This part joins the rear castors of a 71 kg robot to its welded steel chassis and carries the battery. Measure from the drive axle and the centreline, with the part's underside 80 mm above the floor. The chassis cheeks are 4 mm steel with inner faces 98 mm to each side; they end 140 mm behind the axle and have a 36.2 mm long slot centred 95 mm behind it. Two castors with M10 × 15 stems stand 72 mm to each side, 185 mm back, and their wheels trail by 20 mm. One castor may briefly take 700 N. A 7.5 kg battery in a tray stands on top, centred 130 mm back; the tray and its mat hold it 7 mm above this part and have an 11 mm hole round each castor stem. A charging dock pushes on the bumper, which bears on this part 244 mm back and needs an M5 fixing there. Gearheads swing within 37 mm of the axle. Make 25 a year.

It is a flat plate in S235, laser cut and welded between the cheeks. A 36 mm tab on each side enters the cheek's slot and locates it for welding.

The threads set the thickness. At 10 mm, an M10 stem has a full diameter of thread in the plate, so no nut is needed under the battery. An M5 hole tapped 14 mm into the rear edge still has 2.5 mm of steel above and below it. Strength is not critical: 700 N acting 65 mm behind the cheeks gives 45.5 N m, and half the plate's width carries that at about 31 MPa.

The plate narrows from 196 to 176 mm behind the cheeks, and its rear corners are cut off. That leaves 11 mm of steel beside each castor hole. The straight rear edge, 120 mm wide, takes the dock's push directly into the chassis. The front edge stops 44 mm behind the axle, 7 mm clear of the gearheads' space.

The part in build123d (millimetres):

```python
"""Rear shelf."""

from build123d import *

ROCKER_X = 105
ROCKER_T = 25
CASTORS = [(s * x, y) for x, y in ((ROCKER_X + ROCKER_T / 2, 170), (72, -185)) for s in (1, -1)]
CHEEK_T = 4
CHEEK_X = 98
CHEEK_REAR = -140
SHELF_T = 10
SHELF_TAP = 14
TAB = 36
SHELF_TAB = -95
REAR_SHELF = ((60, -244), (88, -216), (88, CHEEK_REAR - 10), (CHEEK_X, CHEEK_REAR), (CHEEK_X, -44))
Y = Vector(0, 1, 0)
Z = Vector(0, 0, 1)
CHEEK_OUT = CHEEK_X + CHEEK_T


def on(origin, normal=Z, up=None):
    """A place with its z along normal and its y toward up."""
    normal = Vector(normal).normalized()
    up = up or (Y if abs(normal.Z) > 0.99 else Z)
    return Plane(origin, x_dir=up.cross(normal), z_dir=normal).location


def symmetric(half):
    return [*half, *((-x, y) for x, y in reversed(half))]


with BuildPart() as part:
    with BuildSketch():
        Polygon(*symmetric(REAR_SHELF), align=None)
        with Locations((0, SHELF_TAB)):
            Rectangle(2 * CHEEK_OUT, TAB)
        with Locations(CASTORS[2:]):
            Circle(5, mode=Mode.SUBTRACT)  # M10 for the castors' stems
    extrude(amount=SHELF_T)
    with Locations(on((0, REAR_SHELF[0][1], SHELF_T / 2), -Y)):
        Hole(2.5, SHELF_TAP)  # M5 for the bumper's screw
        Hole(2.1, SHELF_TAP + 3)

result = part.part
```
